A painting robot's waist turns 180 degrees each way. A rib on its turning part then pushes a pivoting piece in the base against one of two rubber blocks. Design that piece, 400 a year. Heights and sideways distances are from the pivot pin, radii from the waist axis.

- Pin: 12 mm, level, pointing radially.
- Pocket: radii 112.6 to 153.4, 48 mm to each side, floor 16 mm below the pin.
- Blocks: upright faces 33 mm to each side, heights 25 to 81, radii 113 to 149. Use nearly the whole face.
- Rib: upright faces over all the pocket's radii, underside at height 95, ceiling at 132. When the piece lies on a block, the rib's pushing face is 12.3 mm past the pin, toward that block.
- The turning part also has a ring out to radius 116 above height 84, and a boss out to radius 133 above height 95.
- Each stop brings 265 J and must not lift the turning part.
- The pocket is greased.

The piece is a lever that must lie flat on either block, so I start from its lean. With a head of 15 mm radius centred 113 mm above the pin, it leans asin((12.3 + 15) / 113) = 14 degrees. Both flanks taper by that angle and so meet the blocks squarely.

It is 40 mm thick, which fills the pocket with 0.4 mm to spare on each side and covers the blocks' full width up to the first step. The round head meets the rib's upright face, so the push stays level and doesn't lift the turning part.

Two steps on the inner side clear what turns above. From 81 mm up, 6 mm is gone, which passes the ring by 3 mm. From 93 mm up, 23 mm is gone, which passes the boss by 3 mm and leaves a head 17 mm thick. The pin hole is 12.2 mm, so the dog swings freely.

I mill it from C45 flat bar in two set-ups, outline and steps, then deburr and blacken it.

The part in CadQuery (millimetres):

```python
"""Stop dog, drawn upright: the pin lies on x = y = 0, y points up to the head, and z points outward from the inner face, which lies at radius 113. The turret is the turning part."""

import math
import cadquery as cq

OVERRUN = 2  # degrees past each end of the waist's range, where the dog lies flat on a block
DOG_X = 113
DOG_T = 40
DOG_FLANK = 33
DOG_SHOULDER = 26
DOG_HUB = 14
DOG_LONG, DOG_HEAD_R, DOG_CROWN, DOG_NECK_R = 113, 15, 5, 5.5  # its round head meets the upright face of the turret's rib, and so doesn't lift the turret
DOG_STEPS = [(81, 6), (93, 23)]  # from the pin, and deep: they pass the turret's ring and boss
DOG_PIN = (12, 70)
DOG_PIN_PLAY = 0.2
DOG_RIB = 14


def sin(degrees):
    return math.sin(math.radians(degrees))


def cos(degrees):
    return math.cos(math.radians(degrees))


RIB_FACE = ((DOG_X + DOG_T) * sin(OVERRUN) + DOG_RIB / 2) / cos(OVERRUN)
DOG_SWING = math.degrees(math.asin((RIB_FACE + DOG_HEAD_R) / DOG_LONG))


def tangents(knots):
    """An outline runs anticlockwise round knots (x, y, r) like a belt; r < 0 is a hollow. For each knot: where it is met, its middle, where it is left."""
    outward = []
    for (x0, y0, r0), (x1, y1, r1) in zip(knots, knots[1:] + knots[:1]):
        outward.append(math.atan2(y1 - y0, x1 - x0) - math.acos((r0 - r1) / math.hypot(x1 - x0, y1 - y0)))
    arcs = []
    for k, (x, y, r) in enumerate(knots):
        start = outward[k - 1]
        sweep = (outward[k] - start) % math.tau - (math.tau if r < 0 else 0)
        arcs.append([(x + r * math.cos(start + sweep * part), y + r * math.sin(start + sweep * part)) for part in (0, 0.5, 1)])
    return arcs


def outline(knots):
    first, *others = tangents(knots)
    wire = cq.Workplane("XY").moveTo(*first[0]).threePointArc(first[1], first[2])
    for met, middle, left in others:
        wire = wire.lineTo(*met).threePointArc(middle, left)
    return wire.close()


def on_flank(along, inside):
    """A point along the dog's flank from the pin's level, and inside it."""
    return (DOG_FLANK - inside) * cos(DOG_SWING) - along * sin(DOG_SWING), (DOG_FLANK - inside) * sin(DOG_SWING) + along * cos(DOG_SWING)


def dog_knots(hollow=DOG_NECK_R):
    neck = DOG_LONG * cos(DOG_SWING) - math.sqrt((DOG_HEAD_R + hollow + 0.05) ** 2 - (DOG_FLANK + hollow - DOG_LONG * sin(DOG_SWING)) ** 2)
    side = [(*on_flank(DOG_SHOULDER, 6), 6), (*on_flank(neck, -hollow), -hollow), (0, DOG_LONG, DOG_HEAD_R), (DOG_HEAD_R - 3, DOG_LONG + DOG_CROWN - 3, 3)]
    return [(0, 0, DOG_HUB), *side, *((-x, y, r) for x, y, r in side[::-1])]


dog = (
    outline(dog_knots())
    .extrude(DOG_T)
    .faces(">Z")
    .workplane(origin=(0, 0, 0))
    .hole(DOG_PIN[0] + DOG_PIN_PLAY)
)

for start, deep in DOG_STEPS:
    step = cq.Workplane("XY").box(2 * DOG_FLANK, DOG_LONG, deep, centered=(True, False, False))
    dog = dog.cut(step.translate((0, start, 0)))

result = dog
```
